Please design the nut that clamps a radiator thermostat to its valve. The valve has an M30 x 1.5 external thread that starts at its seating face; engage at least 4 mm of it.

The thermostat's foot stands on that face. It is a ring of six springy fingers, 25.8 mm across, with a lip 28 mm across whose upper side is 2.6 mm above the face. Over its lowest 1 mm the lip tapers to 26.6 mm across at the face. The nut goes on over the lip from below while the fingers give inward. After that it must stay on, spin freely, keep the fingers from spreading, and slide back 5 mm so that the fitter can start the thread. A shoulder 33 mm across, 9.3 mm above the face, limits the slide.

Fitters tighten it by hand or with pliers, up to 10 Nm, which pulls on the lip with about 1,850 N. It stays in sight on a warm valve. We need 500,000 a year.

The thread has to survive pliers and the nut stays visible, so it is brass CW617N, nickel plated. Hot forging forms the 24 grip flutes; the inside and the ends are then turned.

An inward flange with a 26 mm bore covers the lip by 1 mm and leaves the fingers 0.1 mm a side, so they cannot spread. It is 1.4 mm thick: 1,850 N shears it at about 14 MPa where it joins the wall. Bending counts for more: the lip bears about 1.65 mm in from the wall, which makes about 100 MPa there. Forged CW617N yields at about 150 MPa, so the flange holds, but it should not be made thinner. A 0.5 mm lead-in on its upper edge squeezes the fingers together during assembly.

Below the flange, a relief 30.3 mm across and 2.3 mm long makes room for the lip and lets the threading tool run out. Then come 5.1 mm of full thread, of which 4.8 mm engage when the nut is tight.

At 34 mm across, 1.25 mm of wall remains between the thread and the bottom of a flute. The whole nut is 9 mm long, so it clears the shoulder by 0.3 mm when it is pushed back.

The model, in FreeCAD:

```python
"""Ring nut, pushed back: z = 0 is its lower end, level with the valve's seating face. Tightened, it lies 5 mm lower."""

import math

import FreeCAD as App
import Part
from FreeCAD import Vector

NUT_THREAD = 30
NUT_R, NUT_L, NUT_CHAMFER = 17, 9, 0.4
FLUTES, FLUTE_R, FLUTE_DEPTH, CREST_ROUND = 24, 2.5, 0.75, 0.6
THREAD_L, RELIEF_R, FLANGE_Z, FLANGE_R, MOUTH_CHAMFER, LEAD_IN = 5.3, 15.15, 7.6, 13, 0.2, 0.5

AXIS = Vector(0, 0, 1)


def turned(points):
    """An (r, z) outline revolved about z: a ring."""
    outline = [Vector(r, 0, z) for r, z in points + points[:1]]
    return Part.Face(Part.makePolygon(outline)).revolve(Vector(0, 0, 0), AXIS, 360)


def polar(radius, angle):
    return Vector(radius * math.cos(angle), radius * math.sin(angle), 0)


def mirrored(p):
    return Vector(p.x, -p.y, 0)


def nut_section():
    # One flute, centred on the x axis, with its two rounded corners and the next crest
    flute = Vector(NUT_R - FLUTE_DEPTH + FLUTE_R, 0, 0)
    round_r, reach = NUT_R - CREST_ROUND, FLUTE_R + CREST_ROUND
    angle = math.acos((round_r**2 + flute.x**2 - reach**2) / (2 * round_r * flute.x))

    centre = polar(round_r, angle)
    crest_end = polar(NUT_R, angle)
    flute_end = flute + (centre - flute) * (FLUTE_R / reach)
    middle = centre + ((crest_end - centre) + (flute_end - centre)).normalize() * CREST_ROUND

    pitch = 2 * math.pi / FLUTES
    arcs = [
        Part.Arc(mirrored(crest_end), mirrored(middle), mirrored(flute_end)),
        Part.Arc(mirrored(flute_end), Vector(NUT_R - FLUTE_DEPTH, 0, 0), flute_end),
        Part.Arc(flute_end, middle, crest_end),
        Part.Arc(crest_end, polar(NUT_R, pitch / 2), polar(NUT_R, pitch - angle)),
    ]
    edges = [
        arc.toShape().rotated(Vector(0, 0, 0), AXIS, i * 360 / FLUTES)
        for i in range(FLUTES)
        for arc in arcs
    ]
    return Part.Face(Part.Wire(edges))


r, edge = NUT_THREAD / 2, NUT_R - NUT_CHAMFER
nut = nut_section().extrude(Vector(0, 0, NUT_L)).common(turned([
    (r + MOUTH_CHAMFER, 0), (edge, 0), (edge + 2, 2), (edge + 2, NUT_L - 2), (edge, NUT_L),
    (FLANGE_R + LEAD_IN, NUT_L), (FLANGE_R, NUT_L - LEAD_IN), (FLANGE_R, FLANGE_Z),
    (RELIEF_R, FLANGE_Z), (RELIEF_R, THREAD_L), (r, THREAD_L), (r, MOUTH_CHAMFER),
]))

result = nut
Part.show(result)
```
